Connect a mower's plastic blade disc to its motor shaft. Datum: the end face of the shaft, which points down; z is up.

The shaft is 8 mm in diameter with a flat 3 mm from its axis, running up past z 15. An M4 thread in its end takes the retaining screw. The disc is 3 mm thick at its middle and lies from z −3 to 0, with a bore of 16.2 mm and three 4.3 mm holes on a 14.5 mm radius. Its M4 screws come from below and reach z 4.2. A fixed guard with a 48 mm opening begins at z 11, and the shaft's seal at z 17.

The motor gives up to 0.4 N m at 3,300 rpm and reverses regularly. Wet grass and sap reach the part. The disc must run true and not work loose. We build 30,000 mowers a year.

The drive reverses, so torque has to go through shape and not through a thread. The bore is 8.04 mm with a matching flat, 15 mm long. At 0.4 N m the flat's peak pressure is only about 11 MPa.

A 3 mm floor closes the lower end, with a 4.3 mm hole for the retaining screw. The screw draws this floor against the whole end of the shaft, which sets the height and squares the hub.

A flange, 40 mm across and 5 mm thick, backs the disc and has three tapped M4 holes. The screws get 4.2 mm of thread there. Below it a 16 mm spigot centres the disc with 0.1 mm of play per side. The hub's top at z 15 stays 2 mm under the seal.

At 30,000 a year I press and sinter it in stainless steel. The die forms the steps and the flat, so only the three threaded holes need drilling and tapping.

CAD program (CadQuery, mm):

```python
"""Disc hub. The screw draws the floor of its bore against the whole end face of the shaft.

z is up from the lawn here, so that the brief's datum, the end face of the shaft, lies at z 55.
"""

import cadquery as cq

WALL = 3  # thickness of the disc at its middle
DISC_SCREW_R = 14.5
RETAINER_Z = 51.2
RETAINER_T = 0.8
BLADES = 3

HUB_Z = (RETAINER_Z + 0.8, RETAINER_Z + RETAINER_T + WALL, RETAINER_Z + RETAINER_T + WALL + 5, 70)  # foot of the pilot, flange from and to, top
HUB_D, HUB_FLANGE_D, HUB_HOLE_D = 16, 40, 4.3
SHAFT_END_Z = HUB_Z[0] + 3  # the floor of the hub's bore


def hub_bore(start, end):
    """For the motor's 8 mm shaft with its flat."""
    plane = cq.Workplane("XY", origin=(0, 0, start))
    flat = plane.center((3.02 + 6) / 2, 0).rect(6 - 3.02, 12).extrude(end - start)
    return plane.circle(8.04 / 2).extrude(end - start).cut(flat)


flange = (
    cq.Workplane("XY", origin=(0, 0, HUB_Z[1]))
    .circle(HUB_FLANGE_D / 2)
    .extrude(HUB_Z[2] - HUB_Z[1])
)

hub = (
    cq.Workplane("XY", origin=(0, 0, HUB_Z[0]))
    .circle(HUB_D / 2)
    .extrude(HUB_Z[3] - HUB_Z[0])
    .union(flange)
    .faces(">Z")
    .workplane(origin=(0, 0, 0))
    .hole(HUB_HOLE_D)
    .cut(hub_bore(SHAFT_END_Z, HUB_Z[3]))
    .faces(">Z")
    .workplane(origin=(0, 0, 0))
    .polarArray(DISC_SCREW_R, 0, 360, BLADES)
    .hole(4)  # M4
)

result = hub
```
